- The cross-member that carries all four legs of a 2.1 kg walking drone. It runs through the body from side to side.
- Datum: the spar's middle, x along it, z up.
- It slides through slots of 15.3 × 10.3 mm (width × height) in the nylon hull, and its ends sit in sockets of the same size in two nylon hip cradles.
- Vertical M3 bolts hold the hull at x = ±50 and the cradles at x = ±80. Their heads and nuts clamp from outside the nylon.
- Servos behind each socket begin at x = ±95.5.
- Worst case, a 3 g landing: 31 N upward on each side, acting 126 mm from the middle.
- Weight matters: the drone is over its budget.
- Splashes and dust; 60 a year.

If the hull holds it only at the inner bolts, the landing bends the spar with 31 N × 76 mm = 2.4 N m. A stock box tube of 6063-T6, 15 × 10 mm with 1 mm walls, suits that and needs only a saw and a drill. It is 170 mm long, so each end stops 10.5 mm short of the servos.

The stress is low enough to take metal out. Eight 8 mm holes, 11 mm apart, go through the top and bottom walls between the inner bolts and save about 2 g. At a hole the section modulus is still 74 mm³, so the landing gives 32 MPa, far below the alloy's yield.

A bolt through a thin tube would squeeze it flat. At each bolt the upper wall is therefore opened to 5.1 mm, and a 5 mm spacer drops in and stands on the lower wall, where the hole is only 3.4 mm. The spacer then carries the clamping force.

CAD program (build123d, mm):

```python
"""Hip spar."""

from build123d import *

M3_CLEAR = 3.4
SPAR_W, SPAR_H, SPAR_WALL, SPAR_END = 15, 10, 1, 85
SPAR_BOLTS = (50, 80)
SPAR_HOLE, SPAR_HOLE_PITCH, SPAR_HOLES = 8, 11, 8  # lighten the span inside the hull, which bears under 40 MPa in a landing at 3 g
SPACER_HOLE = 5.1
Z = Vector(0, 0, 1)
ADD = Mode.ADD
CUT = Mode.SUBTRACT
ON_FACE = (Align.CENTER, Align.CENTER, Align.MIN)


def both(x, y, z):
    """A point and its mirror image."""
    return [(-x, y, z), (x, y, z)]


def span(a, b=None):
    """Limits in rising order; one number gives plus and minus."""
    return (-a, a) if b is None else (min(a, b), max(a, b))


def outline(points, r=0, grow=0):
    """A polygon, grown or shrunk, with rounded corners."""
    turn = sum(a[0] * b[1] - a[1] * b[0] for a, b in zip(points, [*points[1:], points[0]]))
    with BuildSketch() as sketch:
        Polygon(*(points if turn > 0 else points[::-1]), align=None)
        if grow:
            offset(amount=grow, kind=Kind.INTERSECTION)
        if r:
            fillet(sketch.vertices(), r)
    return sketch.sketch


def rectangle(us, vs, r=0):
    return outline([(us[0], vs[0]), (us[1], vs[0]), (us[1], vs[1]), (us[0], vs[1])], r)


def pad(sketch, plane, limits, mode=ADD):
    """Extrudes a sketch between two distances from a plane; on Plane.XZ they are values of y."""
    a, b = (-limits[1], -limits[0]) if plane == Plane.XZ else limits
    extrude(plane.offset(a) * sketch, amount=b - a, dir=plane.z_dir, mode=mode)


def block(xs, ys, zs, r=0, mode=ADD):
    pad(rectangle(xs, ys, r), Plane.XY, zs, mode)


def bosses(points, way, d, length, mode=ADD):
    with Locations(*[Plane(p, z_dir=way) for p in points]):
        Cylinder(d / 2, length, align=ON_FACE, mode=mode)


def holes(points, way, d, depth):
    bosses(points, way, d, depth, CUT)


SPAR_HOLE_X = [(k - (SPAR_HOLES - 1) / 2) * SPAR_HOLE_PITCH for k in range(SPAR_HOLES)]

with BuildPart() as spar:
    block(span(SPAR_END), span(SPAR_W / 2), span(SPAR_H / 2))
    block(span(SPAR_END), span(SPAR_W / 2 - SPAR_WALL), span(SPAR_H / 2 - SPAR_WALL), mode=CUT)
    holes([p for x in SPAR_BOLTS for p in both(x, 0, -SPAR_H)], Z, M3_CLEAR, 2 * SPAR_H)
    holes([p for x in SPAR_BOLTS for p in both(x, 0, 0)], Z, SPACER_HOLE, SPAR_H)
    holes([(x, 0, -SPAR_H) for x in SPAR_HOLE_X], Z, SPAR_HOLE, 2 * SPAR_H)

result = spar.part
```
